On top of a driverless truck's mast sits a hollow sensor head, and this is its front wall. The datum lies on the mast's front face, on the centre line, level with two M4 threads 15 mm either side. The mast is 60 mm wide; a screen ends 12 mm below the datum. The head's lid, 124 mm wide, rests on the walls 183 mm up, with its front edge 21 mm ahead of the mast. Side walls flare to match and end against this part. A camera arm 60 mm wide, about 2 kg with its centre 150 mm ahead, joins the front between 15 and 142 mm up. Its cable passes at 107 mm. A lidar's plug sits flat against the front, with a cable at 160 mm and two M4 screws at 165 mm, 20 mm either side. 300 a year.

The wall has to lead from a narrow mast to a wide lid and carry an arm. It is 1.52 mm DC01, laser cut flat with all its holes and then bent twice.

The lowest 24 mm lie flat on the mast, with two 4.5 mm holes for the M4 screws. Above that the sheet leans forward by 19.5 mm over 128 mm, then stands upright again. This upright top gives the lidar's plug its flat seat.

The width grows from 64 to 124 mm, so the wall covers the side walls' edges and the corners can be welded from outside and ground. The arm's moment is small, 2 × 9.81 × 0.15 = 3 N m, and the closed, welded head stiffens the thin sheet.

Two 16 mm holes pass the cables; the lower one takes a grommet. The plug's screws need threads that 1.52 mm cannot hold, so 5.4 mm holes take self-clinching M4 nuts.

The part in build123d (millimetres):

```python
"""Head front.

The origin lies on the floor under the truck's steering axis, with z up and the truck's front toward -y.
The datum on the mast's front face is at (0, 102, 1518).
"""

from build123d import *

SIDES = (-1, 1)  # left, right
THIN = 1.52
PLATE_5 = 4.76
THIN_BEND = 2
CLEAR = {3: 3.4, 4: 4.5, 5: 5.5, 6: 6.6, 8: 9, 10: 11}  # ISO 273 medium
CLINCH_HOLE = 5.4  # for a self-clinching nut M4
PLAY = 0.8  # between pieces that are welded or bent, and coated before they meet
MAST_W = 60
MAST_D = 40
MAST_Y = 122
MAST_FRONT = MAST_Y - MAST_D / 2
COLLAR_Z, COLLAR_SCREW_X, COLLAR_SCREW_Z, KNEE_Z, BROW_Z, HEAD_TOP = 1507, 15, 1518, 1531, 1659, 1706
HEAD_X, HEAD_FRONT, HEAD_BACK = 60.5, 82.5, 191.5  # inside faces
HEAD_RIM = HEAD_TOP - PLATE_5
HEAD_CABLE_Z = (1625, 1678)
HEAD_CABLE_D = 16
ELBOW_SCREWS = [(s * 20, 1683) for s in SIDES]


def outline(*corners):
    """A polygon; a corner (u, v, r) is rounded to r."""
    with BuildSketch() as shape:
        Polygon(*[corner[:2] for corner in corners], align=None)
        for u, v, radius in (corner for corner in corners if len(corner) > 2):
            fillet(shape.vertices().sort_by_distance((u, v, 0))[0], radius)
    return shape.sketch


def both_halves(half):
    """The corners of a symmetric outline, from those of its right half."""
    return [*half, *[(-u, *rest) for u, *rest in reversed(half)]]


def beside(points, distance):
    """The polyline that runs at this distance to the left of the given one."""
    normals = [Vector(a[1] - b[1], b[0] - a[0]).normalized() for a, b in zip(points, points[1:])]
    mitres = [(m + n) / (1 + m.dot(n)) for m, n in zip([normals[0], *normals], [*normals, normals[-1]])]
    return [(p[0] + distance * m.X, p[1] + distance * m.Y) for p, m in zip(points, mitres)]


def bent(points, thickness, radius):
    """The section of a bent sheet. The points run along one face, with the metal on their left."""
    near, far = list(points), beside(points, thickness)
    for k, (a, b, c) in enumerate(zip(points, points[1:], points[2:]), 1):
        turns_left = (b[0] - a[0]) * (c[1] - b[1]) > (b[1] - a[1]) * (c[0] - b[0])
        near[k] = (*near[k], radius + thickness * turns_left)
        far[k] = (*far[k], radius + thickness * (not turns_left))
    return outline(*near, *reversed(far))


def facing(point, way, x_dir=None):
    """The place at a point whose z axis looks the given way."""
    return Location(Plane(origin=point, z_dir=way, x_dir=x_dir or ((0, 1, 0) if way[0] else (1, 0, 0))))


def across(y, at=(0, 0)):
    """The place of a plate that is drawn in (x, z) and is thick from y toward -y."""
    return facing((at[0], y, at[1]), (0, -1, 0))


COLLAR_SCREWS = [(s * COLLAR_SCREW_X, COLLAR_SCREW_Z) for s in SIDES]


def flare(collar, brow):
    """The inside face of one wall of the head, from the collar up: (across, z)."""
    return [(collar, COLLAR_Z), (collar, KNEE_Z), (brow, BROW_Z), (brow, HEAD_RIM)]


FRONT_FLARE = flare(MAST_FRONT, HEAD_FRONT)
SIDE_FLARE = flare((MAST_W + PLAY) / 2, HEAD_X)


def head_end_wall(face):
    with BuildPart() as wall:
        with BuildSketch(Plane.YZ):
            add(bent(face, THIN, THIN_BEND))
        extrude(amount=2 * HEAD_X, both=True)
        with BuildSketch(Plane.XZ):
            add(outline(*both_halves(beside(SIDE_FLARE, -THIN))))
        extrude(amount=-2 * HEAD_BACK, mode=Mode.INTERSECT)
    return wall.part


FRONT_LEAN = (HEAD_FRONT - MAST_FRONT) / (BROW_Z - KNEE_Z)
BOOM_INLET = facing((0, MAST_FRONT + FRONT_LEAN * (HEAD_CABLE_Z[0] - KNEE_Z), HEAD_CABLE_Z[0]), (0, -1, FRONT_LEAN))

with BuildPart() as front:
    add(head_end_wall(FRONT_FLARE))
    with Locations(*[across(MAST_FRONT, place) for place in COLLAR_SCREWS]):
        Hole(CLEAR[4] / 2, 2 * THIN)
    with Locations(BOOM_INLET, across(HEAD_FRONT, (0, HEAD_CABLE_Z[1]))):
        Hole(HEAD_CABLE_D / 2, 2 * THIN)
    with Locations(*[across(HEAD_FRONT, place) for place in ELBOW_SCREWS]):
        Hole(CLINCH_HOLE / 2, 2 * THIN)

result = front.part
```
